A pair of these links guides the rod end of a cylinder that folds a boom's last joint. One end of each is fixed on a shared hub of 120 mm outside diameter, bored to 90 mm for its bush; the other, 455 mm away, holds a bush of 90 mm outside and 38 mm length on an 80 mm pin. Measured from the boom's middle, the rod's eye ends at 51 mm and the next link begins at 96 mm. Three more neighbours bound the outline: the back of the boom section lies 79 mm from the hub's axis; the axis of the joint's 80 mm pivot pin comes within 96 mm of the link's centreline, when the joint is straight; and the end of the cylinder's barrel comes within 87 mm of the free end's pin axis, when the joint is folded. The pair is pulled with up to 594 kN and swings slowly under load, in rain and dust and without grease; the bush may bear 140 MPa as it swings. Four links are needed a year.

Each link takes half the pull, 297 kN. On the bush that is 297,000 / (80 × 38) = 98 MPa, within its limit. Plate of 38 mm matches the bush's length and fits the 45 mm between the neighbours.

The outline is plasma-cut from S355, with both holes undersize. The hub's hole is bored to 120.3 mm before welding, as the taper of a plasma cut through 38 mm would use up the hub's 0.3 mm of play. The bush's seat is bored after the link is welded to its hub, so that heat cannot spoil the distance or the alignment.

At the free end a radius of 76 mm leaves 31 mm round the bush, and 126 MPa. At the other end the plate is only 70 mm in radius, because the hub fills its hole and helps to carry. Hub and plate together leave about 1,890 mm² there, and 157 MPa, which is the highest mean stress on any section of the link; at the edge of a loaded hole the stress peaks above the mean. Between the ends it narrows to 100 mm, at 78 MPa, to pass the pivot pin with 6 mm to spare. The hub's end clears the section's back by 9 mm, and the free end clears the barrel by 11 mm.

The model, in CadQuery:

```python
"""Fork guide link. x runs from the hub's axis to the free end; z = 0 is the plate's middle, 71 mm from the boom's middle."""

import cadquery as cq

T38 = 38.1
SLEEVE_GAP = 0.3  # the welded hub in its bored hole, on the diameter
HUB_EAR = 70
LINK_EAR = 76
BUSH_D = 90
LINK_HUB_D = 120

length = 455
eye = BUSH_D

edge = (
    cq.Workplane("XY", origin=(0, 0, -T38 / 2))
    .moveTo(0, -HUB_EAR)
    .lineTo(50, -HUB_EAR)
    .lineTo(130, -50)
    .lineTo(length - 130, -50)
    .lineTo(length - 50, -LINK_EAR)
    .lineTo(length, -LINK_EAR)
    .threePointArc((length + LINK_EAR, 0), (length, LINK_EAR))
    .lineTo(length - 50, LINK_EAR)
    .lineTo(length - 130, 50)
    .lineTo(130, 50)
    .lineTo(50, HUB_EAR)
    .lineTo(0, HUB_EAR)
    .threePointArc((-HUB_EAR, 0), (0, -HUB_EAR))
    .close()
)

result = (
    edge.extrude(T38)
    .edges("|Z")
    .filter(lambda e: 1 < e.Center().x < length - 1)
    .fillet(60)
    .faces(">Z")
    .workplane(origin=(0, 0, 0))
    .pushPoints([(0, 0)])
    .hole(LINK_HUB_D + SLEEVE_GAP)
    .pushPoints([(length, 0)])
    .hole(eye)
)
```
